- Closes the underside of a 0.249 kg camera quadcopter. Datum: x forward, y from the centreline, z up from the ground; mm.
- Hull rim at z 14: 41.6 wide from x −34 to 37, widening aft to 60 over two hinges, ending at x −50. The hinges' round feet (radius 6) dip to z 10.3. Their level axes pass through (−40.8, ±25.8), turned 56.5° outward from forward, and the feet run 4.3 inward from there.
- Hull bosses for 1.7 mm screws: (28, ±17.6), (−17, ±17.6).
- Heat sink, 2 W: 31 x 29, centred at x 8.5, lowest point z 8.8.
- Sensor board: underside z 11.2, screw holes (−20, ±9.5), lenses of 5 and 4 mm at y −3.2 and 3.4, looking down.
- Power switch: (−28.5, 0), underside z 13.4, travel 0.15, worked by a finger from below. Lamps at y ±8 beside it.
- MicroSD card: goes in through the tail, under the main board; its way is 13 wide on the centreline and reaches down to z 12.8.
- Open, the aircraft stands on two front legs and this part's tail; folded, on this part alone.
- Folded motors lie beyond y ±22, the rear ones' blades beyond y ±16 and below z 6.5.
- Dry outdoor use; 500,000 a year.

This tray has to cool, see, switch and stand, so I make it one PC-ABS moulding with 0.9 mm walls. Everything draws vertically and the mould parts at the rim.

- The floor lies at z 6.5, which leaves 1.4 mm under the fins. Seven slots of 22 x 2 mm let air through below them.
- Four hollow feet reach down from the floor. The rear tips are at z 0 and the front ones at 0.7, so that the front pair stays clear while the legs carry the nose.
- The button is a tongue of the floor, 16 x 6 mm, cut free by 1 mm slits. Its peg ends 0.4 mm under the switch, 13 mm from the root: 3 x 2300 x 0.365/13³ = 1.1 N/mm, so 0.55 mm takes 0.6 N plus the switch's own force.
- Screw heads sink into cups with 1 mm of plastic under them.
- Two posts carry the sensor board above its two windows.
- The rim is notched for the hinges' round feet and, at the tail, for the microSD card.

CAD program (build123d, mm):

```python
"""Belly cover."""

import math
from functools import cache
from build123d import *

LOW = (Align.CENTER, Align.CENTER, Align.MIN)
HIGH = (Align.CENTER, Align.CENTER, Align.MAX)
CUT = Mode.SUBTRACT
SIDES = (-1, 1)
WALL = 0.9
PLAY = 0.3
SEAM = 0.1
DRAFT = 0.7
INNER_R = 0.5
TAIL = -50
BULKHEAD = 37
BELLY_Z = 6.5
KEEL_Z = 14
BELLY = [(BELLY_Z, -47, (-46, 22.5), (-43.6, 25.7), (-30, 16.6), 33.5), (9.5, -48.9, (-48.2, 25.3), (-45.7, 27.8), (-32.8, 19.2), 35.7),
         (KEEL_Z - SEAM, TAIL, (TAIL + 0.1, 28), (-48, 30.1), (-34, 20.8), BULKHEAD - 0.1)]
FEET, FOOT_Y, FOOT, FOOT_DRAFT = ((-40.5, 0), (27.5, 0.7)), 10.5, (9, 5), 8
BELLY_VENT, BELLY_PITCH, BELLY_VENTS, LAMP_D, SLIT = (22, 2), 4.5, 7, 1.6, 1
BOARD_PILOT_D = 1.1
CLEAR_D = 2
HEAD_ROOM_D = 3.7
BOSS_D = 4
CUP_D = 5.5
BELLY_SCREWS = [(x, s * y) for x, y in ((28, 17.6), (-17, 17.6)) for s in SIDES]
BARREL_R = 6
SKEW = 56.5
BLOCK_T = 1.6
REAR = dict(seat=(-40.8, 25.8, 16.3), open=106, fold=-179, teeth=0, length=69.8, offset=2.7, rim=1.2, cant=3,
            parting=0, top=(3, 3.8, 2.9), under=(-3.12, -5.2), cup=-6, blend=(12, 6))
BOARD_T = 0.8
MAIN_BOARD = dict(x=-7.5, z=15, length=82, width=30, t=BOARD_T, holes=[(29, -12), (29, 12), (3, 12), (-36, -12), (-36, 12)])
CHIP_X = 16
CARD_W = 13
SENSOR_X = -20
SENSOR_Z = 11.2
SENSOR_HOLES = 19
SENSOR_EYES = ((-3.2, 5), (3.4, 4))
BUTTON_X, BUTTON_L, BUTTON_W, BUTTON_GAP, LAMP_Y = -28.5, 16, 6, 0.4, 8  # tongue and switch together take about 2 N
SWITCH_H = 1.6
BUTTON_TOP = MAIN_BOARD["z"] - SWITCH_H - BUTTON_GAP


def lean(height, angle=DRAFT):
    return abs(height) * math.tan(math.radians(angle))


def mirrored(half):
    """The corners of a plan that is the same left and right, from those of its left half."""
    return [(x, -y, *more) for x, y, *more in half if y] + half[::-1]


def outline(corners, z=0, inset=0, plane=Plane.XY):
    """A sketch through the corners, moved inward by inset."""
    spots = [Vector(*corner[:2]) for corner in corners]
    runs = [(after - here).normalized() for here, after in zip(spots, spots[1:] + spots[:1])]
    inward = Vector(0, 0, math.copysign(1, sum(a.cross(b).Z for a, b in zip(spots, spots[1:] + spots[:1]))))
    bends = []
    for k, corner in enumerate(corners):
        spot = spots[k] + inward.cross(runs[k - 1] + runs[k]) * (inset / (1 + runs[k - 1].dot(runs[k])))
        rounding = corner[2] if len(corner) > 2 else 0
        bends.append((spot - runs[k - 1] * rounding, spot, spot + runs[k] * rounding))
    with BuildSketch(plane.offset(z)) as sketch:
        with BuildLine():
            for bend, following in zip(bends, bends[1:] + bends[:1]):
                if bend[0] != bend[2]:
                    Bezier(*bend)
                Line(bend[2], following[0])
        make_face()
    return sketch.sketch


def peg(d, start, end, at=((0, 0),), draft=DRAFT):
    """Round bosses or core pins, d across at start, which narrow toward end."""
    radii = (d / 2, d / 2 - lean(end - start, draft))
    with BuildPart() as part:
        with Locations(*[(x, y, min(start, end)) for x, y in at]):
            Cone(*(radii if end > start else radii[::-1]), abs(end - start), align=LOW)
    return part.part


def both(shape):
    return [shape, shape.mirror(Plane.XZ)]


def pair(x, y):
    return [(x, s * y) for s in SIDES]


AT_BLOCK = Pos(*REAR["seat"]) * Rot(0, 0, SKEW)
ON_X = Plane((0, 0, 0), x_dir=(0, 0, -1), z_dir=(1, 0, 0)).location  # from a hinge's own frame, in which z is its axis, to a rear block's or arm's


def belly_shell(inset=0):
    with BuildPart() as part:
        levels = []
        for k, (z, tail, pod, seat_out, seat_in, front) in enumerate(BELLY):
            half = [(tail, 12, 0), (*pod, 0.8), (*seat_out, 0.8), (*seat_in, 0), (front, seat_in[1], (3, 2, 0.5)[k])]
            levels.append(outline(mirrored(half), z + inset * (1, 0.3, 0)[k], inset * (0.65, 1.25, 1.1)[k]))
        loft(levels, ruled=True)
        if inset:
            fillet(part.edges().group_by(Axis.Z)[0], INNER_R)
    return part.part


def belly_feet(wall):
    with BuildPart() as feet:
        for x, tip in FEET:
            with BuildSketch(Plane.XY.offset(BELLY_Z + wall)):
                with Locations(*pair(x, FOOT_Y)):
                    SlotOverall(*[size - 1.8 * wall for size in FOOT])
            extrude(amount=tip + 0.3 * wall - BELLY_Z, taper=FOOT_DRAFT)
    return feet.part


def belly_notches():
    """In the belly cover's rim: for the round feet of the hinge blocks, and for the microSD card"""
    with BuildPart() as foot:
        with Locations(AT_BLOCK * ON_X * Pos(0, 0, 2)):
            Cylinder(BARREL_R + 0.2, BLOCK_T + 5, align=HIGH)
    with BuildPart() as card:
        with Locations((TAIL, 0, MAIN_BOARD["z"] - 2.2)):
            Box(6, CARD_W, 3, align=LOW)
    return [*both(foot.part), card.part]


@cache
def make_belly_cover():
    """Vents, sensor windows, the power button and four hollow feet"""
    floor, rim = BELLY_Z + WALL, KEEL_Z - SEAM
    with BuildPart() as cups:
        add(peg(CUP_D, KEEL_Z, BELLY_Z, BELLY_SCREWS, -DRAFT))
        add(belly_shell(WALL / 2), mode=Mode.INTERSECT)
        add(peg(BOSS_D - 0.4, rim - 0.5, KEEL_Z, BELLY_SCREWS))
    with BuildPart() as belly:
        add([belly_shell(), belly_feet(0)])
        add([belly_shell(WALL), belly_feet(WALL)], mode=CUT)
        add(cups.part)
        add(peg(BOSS_D - 0.6, BELLY_Z + 0.4, SENSOR_Z, pair(SENSOR_X, SENSOR_HOLES / 2)))
        add(peg(BOARD_PILOT_D, SENSOR_Z, floor, pair(SENSOR_X, SENSOR_HOLES / 2)), mode=CUT)
        add([peg(HEAD_ROOM_D, KEEL_Z - 1, BELLY_Z - 1, BELLY_SCREWS, -DRAFT), peg(CLEAR_D, KEEL_Z - 1, KEEL_Z, BELLY_SCREWS), *belly_notches()], mode=CUT)
        with BuildSketch(Plane.XY.offset(BELLY_Z)):
            with Locations((MAIN_BOARD["x"] + CHIP_X, 0)), GridLocations(BELLY_PITCH, 0, BELLY_VENTS, 1):
                SlotOverall(*BELLY_VENT, rotation=90)
            for y, d in SENSOR_EYES:
                with Locations((SENSOR_X, y)):
                    Circle(d / 2 + PLAY)
            with Locations(*pair(BUTTON_X, LAMP_Y)):
                Circle(LAMP_D / 2)
            with Locations((BUTTON_X + BUTTON_W / 2 + SLIT, 0)):
                Rectangle(BUTTON_L + SLIT, BUTTON_W + 2 * SLIT, align=(Align.MAX, Align.CENTER))
            with Locations((BUTTON_X + BUTTON_W / 2, 0)):
                Rectangle(BUTTON_L, BUTTON_W, align=(Align.MAX, Align.CENTER), mode=CUT)
        extrude(amount=WALL, mode=CUT)
        add(peg(2.2, floor, BUTTON_TOP, [(BUTTON_X, 0)]))
    return belly.part


result = make_belly_cover()
```
